A wheelbarrow's wheel turns on this axle, which stands still, outdoors, under a wheel load of 1,200 N. Measured from the wheel's middle to each side, a plastic bush with a 25.35 mm bore bears on it from 63 to 86 mm, a thrust washer with a 25.2 mm bore and 35 mm outside lies from 86.5 to 88.5 mm, and a frame clip 36 mm wide, centred at 112 mm, squeezes it in an eye of 25.4 mm. Bought spring pins, 4 x 32 mm, must keep the washers in place and stop the axle from sliding out of the clips; 100,000 axles a year.

The bushes and washers call for 25 mm. At that diameter strength is easy: 600 N acts 37 mm inside each clip's centre, and 22 Nm over the 770 mm³ of a 25 x 2 mm tube is 29 MPa. So a mild steel tube does, and a solid bar would only add mass.

It is sawn to 264 mm, which lets it stand about 2 mm out of each clip, so the whole width of the clip grips it. A 4 mm hole goes straight through at 90.5 mm on each side. The pin there touches the washer's outer face and stands 1.3 mm inside the clip, so one pin does both jobs. Its ends project 3.5 mm and overlap the washer.

The holes are drilled in a jig and the burrs tumbled off, since the bushes slide over them. Zinc plating, 8 µm thick, keeps rust off the running surface and takes little of the play.

CAD program (CadQuery, mm):

```python
"""Axle."""

import cadquery as cq

HUB_L = 166
BUSH_FLANGE = 3
AXLE_D, AXLE_WALL, AXLE_L = 25, 2, 264
THRUST_T = 2
END_PLAY = 1
PIN_D = 4
PIN_L = 32
THRUST_AT = HUB_L / 2 + BUSH_FLANGE + END_PLAY / 2
PINS = [(0, side * (THRUST_AT + THRUST_T + PIN_D / 2)) for side in (1, -1)]


def make_tube(d, wall, length):
    return (
        cq.Workplane("XY")
        .circle(d / 2)
        .circle(d / 2 - wall)
        .extrude(length / 2, both=True)
    )


pins = (
    cq.Workplane("YZ")
    .pushPoints(PINS)
    .circle(PIN_D / 2)
    .extrude(PIN_L / 2, both=True)
)

axle = make_tube(AXLE_D, AXLE_WALL, AXLE_L).cut(pins)

result = axle
```
